Please design the part that joins everything on a small racing quadcopter: four motors, a stack of circuit boards and a cage. Datum is the stack's centre on the top face, x sideways, y aft.

Motor axes are at (±52.5, -41) and (±49, 41). Each motor has a 14.2 mm foot with four M2 threads on a 9 mm circle, at 45 degrees to the line to the centre. Its shaft, with a 3.25 mm clip on it, reaches 1.4 mm below the top face.

The boards stand on M2 posts at (±10, ±10). Two bars take M2 screws at (0, -29.5) and (0, 23.5). Cage tabs, 2 × 4.2 mm and 2.6 mm deep, enter at x = ±10.5, y = -27.2 and 22.2.

A battery is strapped flat underneath, so no post or bar screw may stand proud there. Worst load is 100 N upward under one motor. A receiver aerial lies close by. We need 3,000 a year.

The 100 N under a front motor decides the thickness. The arm leaves the body 38 mm from that motor, 8.5 mm wide, so 3 mm plate sees 100 × 38 × 6 / (8.5 × 9) = 298 MPa. Woven glass-epoxy bears 345 to 415 MPa along its threads; 2.5 mm would reach 429. It also lets the aerial's signal through.

The plate is drilled and routed from sheet, nested at 45 degrees so that the threads run nearly along the arms. Each arm ends in a 16.4 mm pad, 1.1 mm wider than the motor all round, with a 4.2 mm hole for the shaft's clip. Fillets of 2.2 to 8 mm join arms to pads and body.

The tab slots are 0.2 mm larger than the tabs. A round cutter can't leave square corners, so each corner has a 0.6 mm radius relief. Six holes are countersunk to 4.6 mm from below, which sinks the M2 heads and leaves 1.8 mm of straight hole. Two drop-shaped cut-outs lie near the nose.

CAD program (CadQuery, mm):

```python
"""Bottom plate. z = 0 is its underside; the brief's datum, on the top face, lies at z = 3."""

from math import atan2, cos, degrees, hypot, radians, sin
import cadquery as cq

FRONT_X, REAR_X, MOTOR_Y = 52.5, 49, 41  # the blade tips pass the cage by 2 or more, at rest and bent up under thrust
ROTORS = {
    "rear right": (-REAR_X, MOTOR_Y),
    "front right": (-FRONT_X, -MOTOR_Y),
    "rear left": (REAR_X, MOTOR_Y),
    "front left": (FRONT_X, -MOTOR_Y),
}
M2_CLEAR = 2.2
COUNTERSINK = 4.6
PLATE_T = 3
ARM_ROOT_W, ARM_TIP_W = 9.8, 6.7  # at the stack's centre and at the motor's
PAD_D, PAD_BLEND = 16.4, 8
WAIST_X, WAIST_R = 15.5, 7
NOSE_Y, TAIL_Y, END_X, END_R = -32.4, 27.4, 13.5, 3
FRONT_FLARE, REAR_FLARE, NOTCH_R = (18.3, -16), (16, 16), 2.2
CUTOUT_Y, CUTOUT_R, CUTOUT_BAR, CUTOUT_TIP_R = -19.5, 6.8, 1.6, 0.8
MOTOR_PCD, CLIP_RELIEF_D = 9, 4.2  # foot of an 11 mm motor: 4 x M2 on 9
TAB_Y = (-27.2, 22.2)
TAB_L = 4.2
TAB_PLAY = 0.2
RELIEF_R = 0.6
ARCH_T, CAGE_W = 2, 19  # the gap takes a 19 mm micro camera
ARCH_X = CAGE_W / 2
CROSSBARS = (-29.5, 23.5)
STACK_PITCH = 20


def polar(r, angle):
    return r * cos(radians(angle)), r * sin(radians(angle))


def arm_angle(x, y):
    return degrees(atan2(y, x))


def both(*points):
    return [(side * x, y) for x, y in points for side in (-1, 1)]


def nearest(body, points):
    """The upright edge of a body next to each point."""
    uprights = body.edges("|Z")
    return body.newObject(
        [uprights.edges(cq.selectors.NearestToPointSelector((x, y, PLATE_T / 2))).val() for x, y in points]
    )


def plate_outline():
    right = [
        (END_X, NOSE_Y),
        FRONT_FLARE,
        (WAIST_X, FRONT_FLARE[1]),
        (WAIST_X, REAR_FLARE[1]),
        REAR_FLARE,
        (END_X, TAIL_Y),
    ]
    left = [(-x, y) for x, y in reversed(right)]
    body = cq.Workplane("XY").polyline(right + left).close().extrude(PLATE_T)

    necks = []
    for x, y in ROTORS.values():
        # from the motor towards the stack's centre
        plane = cq.Plane((x, y, 0), (-x, -y, 0), (0, 0, 1))
        length = hypot(x, y)
        arm = (
            cq.Workplane(plane)
            .polyline([(0, -ARM_TIP_W / 2), (length, -ARM_ROOT_W / 2), (length, ARM_ROOT_W / 2), (0, ARM_TIP_W / 2)])
            .close()
            .extrude(PLATE_T)
        )
        pad = cq.Workplane(plane).circle(PAD_D / 2).extrude(PLATE_T)
        body = body.union(arm).union(pad)
        for side in (-1, 1):
            neck = plane.toWorldCoords((PAD_D / 2, side * ARM_TIP_W / 2, 0))
            necks.append((neck.x, neck.y))

    body = nearest(body, necks).fillet(PAD_BLEND)
    body = nearest(body, both((WAIST_X, -WAIST_R), (WAIST_X, WAIST_R))).fillet(WAIST_R)
    body = nearest(
        body, both((FRONT_FLARE[0], FRONT_FLARE[1] - 4), (REAR_FLARE[0], REAR_FLARE[1] + 4))
    ).fillet(NOTCH_R)
    return nearest(body, both((END_X, NOSE_Y), (END_X, TAIL_Y))).fillet(END_R)


def plate_cutouts():
    """Two drops either side of an S-shaped bar."""
    r, half = CUTOUT_R, CUTOUT_BAR / 2
    blank = (
        cq.Workplane("XY")
        .moveTo(r, 0)
        .threePointArc((0, r), (-r, 0))
        .threePointArc((-r / 2 - half / 2, -(r / 2 - half / 2)), (-half, 0))
        .close()
        .val()
    )
    drop = (
        cq.Sketch()
        .face(blank)
        .push([(r / 2 - half / 2, 0)])
        .circle(r / 2 + 3 * half / 2, mode="s")
        .reset()
        .vertices(">X")
        .fillet(CUTOUT_TIP_R)
        .reset()
    )
    return (
        cq.Workplane("XY", origin=(0, CUTOUT_Y, 0))
        .placeSketch(drop, drop.moved(cq.Location((0, 0, 0), (0, 0, 1), 180)))
        .extrude(PLATE_T)
    )


def plate_slots():
    width, reach = ARCH_T + TAB_PLAY, (TAB_L + TAB_PLAY) / 2 - RELIEF_R
    tabs = [(side * (ARCH_X + ARCH_T / 2), y) for side in (-1, 1) for y in TAB_Y]
    ends = [(x, y + end * reach) for x, y in tabs for end in (-1, 1)]
    reliefs = cq.Workplane("XY").pushPoints(ends).slot2D(width + 2 * RELIEF_R, 2 * RELIEF_R).extrude(PLATE_T)
    return cq.Workplane("XY").pushPoints(tabs).rect(width, 2 * reach).extrude(PLATE_T).union(reliefs)


def motor_holes(x, y):
    return [(x + dx, y + dy) for dx, dy in (polar(MOTOR_PCD / 2, arm_angle(x, y) + 45 + 90 * k) for k in range(4))]


POSTS = [(x * STACK_PITCH / 2, y * STACK_PITCH / 2) for x in (-1, 1) for y in (-1, 1)]
PLATE_SCREWS = POSTS + [(0, y) for y in CROSSBARS]
MOTOR_HOLES = [p for x, y in ROTORS.values() for p in motor_holes(x, y)]

result = (
    plate_outline()
    .cut(plate_cutouts())
    .cut(plate_slots())
    .copyWorkplane(cq.Workplane("XY", origin=(0, 0, PLATE_T)))
    .pushPoints(MOTOR_HOLES)
    .hole(M2_CLEAR)
    .pushPoints(list(ROTORS.values()))
    .hole(CLIP_RELIEF_D)
    # the screws enter from the underside; YX looks down and swaps the coordinates
    .copyWorkplane(cq.Workplane("YX"))
    .pushPoints([(y, x) for x, y in PLATE_SCREWS])
    .cskHole(M2_CLEAR, COUNTERSINK, 90)
)
```
